On a demolition machine's deck, the cylinder that moves the arm pushes on a pair of lugs with 67 kN, half on each. Beside each lug, further out, stands the much longer lug that carries the arm's foot. We need a piece that joins the two, so that the long lug shares the cylinder's force. The gap between their faces is 24 mm. Measured forward from the slew axis, the cylinder lug stands on the deck from 60 to 142 mm, and the foot lug from 35 mm onward. The cylinder's pin, centred at 115 mm and 57 above the deck, has a head of 36 mm diameter in the gap and is drawn out sideways. The machine shakes with the breaker. 300 a year.

A solid block welded between the lugs and down to the deck is the shortest path for the force. It is cut by laser from 20 mm S355 plate.

The width is the 24 mm gap. The length is 80 mm, from 60 to 140 mm, so it backs nearly the whole foot of the cylinder lug.

The height is limited by the pin. The underside of its head is 57 - 18 = 39 mm above the deck, and the 20 mm plate, laid flat, leaves 19 mm for drawing the pin.

If the deck weld of the cylinder lug gave nothing, all of one lug's 33.5 kN would pass through 80 x 20 mm in shear: 21 MPa. The block has no holes and no bevels.

The part in CadQuery (millimetres):

```python
"""Lug tie."""

import cadquery as cq

FOOT_LUG_Y = 80
TIE_X = (60, 140)
TIE_T = 20
CHEEK_T = 12
LUG_Y = 44

# joins a cylinder lug to its foot lug
result = cq.Workplane("XY").box(
    TIE_X[1] - TIE_X[0], FOOT_LUG_Y - LUG_Y - CHEEK_T, TIE_T, centered=False
).translate((TIE_X[0], 0, 0))
```
